A ball launcher's head is panned by a stepper through an idler gear, and this part holds both at their centres. Take x from the pan axis, y from the middle, and z = 0 at the platform's top, on which the part lies. The stepper stands above at x = -88 (22 mm pilot, M3 holes on a 31 mm square), and the idler hangs below at x = -61.5 on a shoulder screw with M5 thread. The teeth load the idler's pin with up to 67 N, 7.6 mm under the part. A magnet in the idler passes below (-61.5, 10.5) and must trip a flat switch on top, whose screw is 12 mm further out in y. Platform screws come at (-64, ±41), housing screws at (-141, ±38), and two cables rise near (-119, 0). The housing leaves x = -154 to -51.5 and y = ±51. Indoors, 2,000 a year.

Gear centres and a pull of 67 N call for metal, and everything sits on one plane, so a flat plate is enough. It is laser cut from 2.28 mm galvanised steel, 97.5 x 94 mm. One cutting pass places the motor and idler holes, and so sets the mesh without adjustment. A stamping die would not pay at 2,000 a year.

The pin's load gives 67 x 7.6 = 0.5 N m, which the sheet takes easily. The idler's 6.4 mm hole is for a pressed-in M5 nut, because the sheet alone would give the screw under three turns. The switch's small M3 screw is tapped straight into it, with four and a half turns.

Under the switch the plate has a 9 mm window: solid steel there would draw the magnet's field away from the sensor. The motor's pilot hole is 22.2 mm, and a 12 mm hole passes the cables.

The model, in build123d:

```python
"""Pan plate."""

import math
from build123d import *

DRAFT = 1
SHEET = 2.28
SMALL_FREE = 3.2
LARGE_FREE = 3.9
M3_FREE = 3.4
HALL_SCREW = 12
HALL_WINDOW = 9
AIM_M = 1
PINION_TEETH = 14
IDLER_TEETH = 39
PAN_TEETH = 84
IDLER_X = -AIM_M * (PAN_TEETH + IDLER_TEETH) / 2
PAN_MOTOR_X = IDLER_X - AIM_M * (IDLER_TEETH + PINION_TEETH) / 2
IDLER_MAGNET_R = 10.5
STEPPER_PILOT = 22
STEPPER_HOLES = [(x, y) for x in (-15.5, 15.5) for y in (-15.5, 15.5)]
PAN_PLATE, PAN_CABLE_HOLE = (-150, -52.5, 47), (-119, 0)
PLATE_SCREWS, HOUSING_SCREWS = [(-64, -41), (-64, 41)], [(-141, -38), (-141, 38)]


def level(z):
    return Plane.XY.offset(z)


def rect(x0, x1, y0, y1, r=0):
    return [(x0, y0, r), (x1, y0, r), (x1, y1, r), (x0, y1, r)]


def outline(corners, inset=0):
    """A sketch through corners (x, y, radius), counter-clockwise, with every edge moved in by inset."""
    points, runs = [Vector(c[0], c[1]) for c in corners], []
    for k, (p, c) in enumerate(zip(points, corners)):
        a, b = (p - points[k - 1]).normalized(), (points[(k + 1) % len(points)] - p).normalized()
        turn = math.atan2(a.cross(b).Z, a.dot(b))
        inward, hand = Vector(-a.Y - b.Y, a.X + b.X).normalized(), math.copysign(1, turn)
        p = p + inward * (inset / math.cos(turn / 2))
        r = max(c[2] - hand * inset, 0.3) if len(c) > 2 and c[2] else 0
        reach = r * math.tan(abs(turn) / 2)
        runs.append((p - a * reach, p + inward * (hand * r * (1 / math.cos(turn / 2) - 1)), p + b * reach))
    edges = []
    for before, (start, middle, stop) in zip([runs[-1], *runs], runs):
        if (start - before[2]).length > 1e-5:
            edges.append(Edge.make_line(before[2], start))
        if (stop - start).length > 1e-5:
            edges.append(Edge.make_three_point_arc(start, middle, stop))
    return Face(Wire(edges))


def drawn(plane, corners, height, draft, inset=0, edge=0):
    """An extrusion that narrows by its draft; edge rounds its far rim."""
    root, tip = plane * outline(corners, inset), plane.offset(height) * outline(corners, inset + abs(height) * math.tan(math.radians(draft)))
    solid = Solid.make_loft([root.outer_wire(), tip.outer_wire()], ruled=True) if draft else Solid.extrude(root, plane.z_dir * height)
    rim = [e for e in solid.edges() if abs(plane.to_local_coords(e @ 0.5).Z - height) < 1e-4]
    return solid.fillet(edge, rim) if edge > 0 else solid


def pad(plane, corners, height, draft=DRAFT, inset=0, edge=0, mode=Mode.ADD):
    add(drawn(plane, corners, height, draft, inset, edge), mode=mode)


def boss(plane, spots, d, height, draft=DRAFT, mode=Mode.ADD):
    """Round features that narrow by their draft on their way from the plane."""
    axes = [Plane(plane.from_local_coords(spot[:2]), plane.x_dir, plane.z_dir * math.copysign(1, height)) for spot in spots]
    tip = d / 2 - abs(height) * math.tan(math.radians(draft))
    add([Solid.make_cone(d / 2, tip, abs(height), axis) if draft else Solid.make_cylinder(d / 2, abs(height), axis) for axis in axes], mode=mode)


def hole(plane, spots, d, depth, draft=0):
    boss(plane, spots, d, depth, draft, Mode.SUBTRACT)


PAN_MOTOR_SCREWS = [(PAN_MOTOR_X + x, y) for x, y in STEPPER_HOLES]
PAN_SENSOR_SCREW = (IDLER_X, IDLER_MAGNET_R + HALL_SCREW)

x0, x1, half = PAN_PLATE
with BuildPart() as plate:
    pad(level(0), rect(x0, x1, -half, half, 3), SHEET, 0)
    for spots, d in [([(PAN_MOTOR_X, 0)], STEPPER_PILOT + 0.2), (PAN_MOTOR_SCREWS, M3_FREE), (PLATE_SCREWS, SMALL_FREE), (HOUSING_SCREWS, LARGE_FREE),
                     ([(IDLER_X, IDLER_MAGNET_R)], HALL_WINDOW), ([PAN_CABLE_HOLE], 12), ([(IDLER_X, 0)], 6.4), ([PAN_SENSOR_SCREW], 3)]:
        hole(level(0), spots, d, SHEET)

result = plate.part
```
